Threaded port for the floor of a 12 L spray tank. Two per drone, so 600 a year: one takes the outlet coupling, the other a level switch.

- The tank is HDPE with a 3 mm wall and a 24 mm hole at each place. Datum: its outside face.
- Both fittings have an M16 × 1.5 thread 12 mm long under a 22 mm hexagon, which seats on the port.
- An O-ring, 16 mm inside with a 2 mm cord, seals under the hexagon.
- The port must never leak or turn in the tank; fittings are changed in service.
- Pesticide, a small head of liquid plus 0.05 bar, and knocks when the tank is set down.

A 3 mm wall is too thin to hold an M16 thread, and a clamped bulkhead fitting would add a second seal. A port of the same HDPE can be welded in, so it neither leaks nor turns. Turned from bar, it needs no mould.

A spigot 23.6 mm across fills the tank's hole through the full 3 mm and centres the port; its end is tapered to start easily. Outside is a flange 34 mm across, which gives a ring 5 mm wide round the hole for the weld.

The flange is 10 mm high. With the spigot that leaves 11.4 mm of thread below the ring's recess, soft plastic's answer to repeated fitting.

The recess is 20.4 mm across and 1.6 mm deep. It squeezes the 2 mm cord by 20 percent, and the hexagon then seats on solid plastic, so nobody can crush the ring.

The model, in FreeCAD:

```python
"""Tank port, drawn upside down: z = 0 is the tank's outside face, and +Z points out of the tank, downward in use."""

import FreeCAD as App
import Part
from FreeCAD import Vector

TANK_WALL = 3
OUTLET_HOLE = 24
OUTLET_THREAD = 16
OUTLET_H = 10
PORT_SEAT = (20.4, 1.6)


def turned(*points):
    """A round piece, from the (radius, height) points of half its section."""
    corners = [Vector(r, 0, z) for r, z in points]
    face = Part.Face(Part.makePolygon(corners + corners[:1]))
    return face.revolve(Vector(0, 0, 0), Vector(0, 0, 1), 360)


OUTLET_FLANGE = 34

seat, sink = PORT_SEAT
# M16 x 1.5
outlet = turned((OUTLET_THREAD / 2, -TANK_WALL), (OUTLET_HOLE / 2 - 0.8, -TANK_WALL), (OUTLET_HOLE / 2 - 0.2, 0.6 - TANK_WALL), (OUTLET_HOLE / 2 - 0.2, 0), (OUTLET_FLANGE / 2, 0),
                (OUTLET_FLANGE / 2, OUTLET_H - 1), (OUTLET_FLANGE / 2 - 1, OUTLET_H), (seat / 2, OUTLET_H), (seat / 2, OUTLET_H - sink), (OUTLET_THREAD / 2, OUTLET_H - sink))

result = outlet
Part.show(result)
```
